- Hangs a powered leg from the waist of a walking exoskeleton and lets it swing sideways, 10 degrees each way.
- Datum: the hinge pin's axis, 8 mm pin, lying fore and aft.
- Turns on two flanged bushes, 10 mm outside and 8.5 mm long, with 1 mm flanges, in a fork window 38.2 mm wide and 26 mm high. The 16 mm thick fork's outer face is the stop; rubber buffers stand 1.7 mm out of it.
- The drive's arm bears on a plane 20 mm outward, with M6 screws 16 mm below and 4 mm above the pin. Its two jaws, 19.98 mm apart and 3 mm deep, reach from 22 mm below to 12 mm above.
- A sensor belt passes on one side, 14 mm from the middle at 22 mm below the pin and 22 mm from it at 15 mm below.
- Load: 64 N m about the drive's axis.
- Indoors; 40 a year.

The torque reaches the pin as a pair of forces on the bushes, so they belong as far apart as the window allows. A 36 mm body with two flanges leaves 0.2 mm of play. The bush centres are 27.5 mm apart and carry 64,000/27.5 = 2,330 N each, or 34 MPa.

It is milled from 7075. On the outer face a tongue 19.9 mm wide fits between the drive's jaws, so the flanks take the torque and not the screws. Over 34 mm the pressure peaks at 6 × 64,000/(3 × 34²) = 111 MPa. Both flanks are cut from one zero to keep the fit.

The stops need no extra parts. Above and below the round lug the inner faces slope by 10 degrees and lie flat on the fork at the ends of the swing. From 15 mm below the pin the body narrows to the tongue's width, which leaves about 2.5 mm to the belt.

CAD program (FreeCAD, mm):

```python
"""Hip knuckle, about the hinge pin's axis: x along the pin, y up, z outward. DOWN in the code is inward."""

import math
import FreeCAD as App
import Part
from FreeCAD import Vector


def sin(angle):
    return math.sin(math.radians(angle))


def cos(angle):
    return math.cos(math.radians(angle))


DOWN = Vector(0, 0, -1)
PITCH = {3: 0.5, 4: 0.7, 5: 0.8, 6: 1.0}
SIDE_PLAY = 10  # each way
BAR_FACE = 3
JAW_FOOT = 0
JAW_ROOM = 0.2
BAR_SCREWS = [(0, 60), (0, 80)]
BAR_W = 20
BAR_PLAY = 0.1
BAR_START, TONGUE_W = 54, BAR_W - BAR_PLAY
HINGE_UP, HINGE_IN = 76, -17  # side play axis in the hip drive's frame
FORK_T = 16
FORK_H = 46
KNUCKLE_W = 36
KNUCKLE_END = 94
BUSH_D = 10


def tapped(size, spot, depth, blind=False):
    """A blind hole is drilled deeper than it is tapped."""
    hole = Part.makeCylinder(size / 2, depth, spot, DOWN)
    if blind:
        pitch = PITCH[size]
        hole = hole.fuse(Part.makeCylinder((size - pitch) / 2, depth + 1.6 * pitch, spot, DOWN))
    return hole


def block(xs, ys, zs):
    return Part.makeBox(xs[1] - xs[0], ys[1] - ys[0], zs[1] - zs[0], Vector(xs[0], ys[0], zs[0]))


KNUCKLE_FACE = BAR_FACE - HINGE_IN
KNUCKLE_NECK = -15  # below it the knuckle is as narrow as its tongue, and clears the sensor belt


def knuckle_body():
    """Its two sloping faces lie on the fork at the ends of the side play."""
    low, high, radius = BAR_START - HINGE_UP, KNUCKLE_END - HINGE_UP, FORK_T / 2

    def stop(y):
        return y, (radius + abs(y) * sin(SIDE_PLAY)) / cos(SIDE_PLAY)

    lug = radius - 0.3
    # y, z, radius
    corners = [
        (lug, 0, 0),
        (*stop(lug), 4.2),
        (*stop(high), 1),
        (high, KNUCKLE_FACE, 3),
        (low, KNUCKLE_FACE, 0),
        (*stop(low), 1),
        (*stop(-lug), 4.2),
        (-lug, 0, 0),
    ]
    x = -KNUCKLE_W / 2
    points = [Vector(x, y, z) for y, z, _ in corners]
    round_end = Part.Arc(points[-1], Vector(x, 0, -lug), points[0]).toShape()
    outline = Part.Wire(Part.makePolygon(points).Edges + [round_end])
    body = Part.Face(outline).extrude(Vector(KNUCKLE_W, 0, 0))

    for size in (4.2, 1, 3):
        middles = [Vector(0, y, z) for y, z, r in corners if r == size]
        edges = [e for e in body.Edges if any(e.CenterOfMass.distanceToPoint(m) < 0.01 for m in middles)]
        body = body.makeFillet(size, edges)
    return body


knuckle = knuckle_body()

cuts = []
for x in (TONGUE_W / 2, -TONGUE_W / 2 - KNUCKLE_W):
    # room for the housing's jaws, beside the tongue
    cuts.append(block((x, x + KNUCKLE_W), (-FORK_H, FORK_H), (KNUCKLE_FACE - BAR_FACE + JAW_FOOT - JAW_ROOM, KNUCKLE_FACE)))
    cuts.append(block((x, x + KNUCKLE_W), (-FORK_H, KNUCKLE_NECK), (0, KNUCKLE_FACE)))

cuts.append(Part.makeCylinder(BUSH_D / 2, KNUCKLE_W, Vector(KNUCKLE_W / 2, 0, 0), Vector(-1, 0, 0)))
cuts.append(tapped(6, Vector(0, BAR_SCREWS[0][1] - HINGE_UP, KNUCKLE_FACE), 10))
cuts.append(tapped(6, Vector(0, BAR_SCREWS[1][1] - HINGE_UP, KNUCKLE_FACE), 9, blind=True))

for tool in cuts:
    knuckle = knuckle.cut(tool)

result = knuckle.removeSplitter()
Part.show(result)
```
